- A ring that passes a lock nut's clamping force along a 25 mm shaft at a robot's elbow.
- It is used in two places: between the arm's face and a bearing 4 mm away, and between the bearing's other face and the lock nut.
- The bearing's inner ring is 25 mm in bore and 32 mm outside. Its seals and outer ring turn and must not be touched.
- On the nut's side, a 1.75 mm thick circlip lies against the bearing's outer ring and stands out from the bearing's face by its full thickness. Its lugs reach in to about 36 mm diameter; the nut is 38 mm across.
- Splashes are possible.
- 600 a year, with one ring for both places if possible.

The arm side fixes the length at 4 mm. The same length works under the nut: it holds the 38 mm nut 2.25 mm clear of the circlip, whose lugs it would otherwise rub. One ring therefore serves both places and can't be mixed up.

The outside is 31 mm, just inside the 32 mm inner ring, so the force stays off the seals and the turning outer ring. It also passes inside the circlip's lugs with over 2 mm to spare. The bore is 25.1 mm, which slides over the shaft and still leaves a wall of almost 3 mm.

It is turned from stainless 303 bar, which needs no coating that could settle under the nut. Edges are broken by 0.3 mm, so that no burr holds the faces apart.

CAD program (CadQuery, mm):

```python
"""Elbow spacer."""

import cadquery as cq

SLOT_Y = 30  # from the middle of the arm's thickness to the plate of the crank, which holds the bearing

ARM_T = 50
ELBOW_D = 25
CRANK_BOSS = 3
CRANK_LIP = 2
BEARING_Z = CRANK_LIP - CRANK_BOSS
SPACER_D, SPACER_L = 31, SLOT_Y + BEARING_Z - ARM_T / 2

RING_EDGE = 0.3
ELBOW_SPACER = (SPACER_D, ELBOW_D + 0.1, SPACER_L)


def turned_ring(outside, bore, length):
    return (
        cq.Workplane("XY")
        .circle(outside / 2)
        .circle(bore / 2)
        .extrude(length)
        .edges("%CIRCLE")
        .chamfer(RING_EDGE)
    )


result = turned_ring(*ELBOW_SPACER)
```
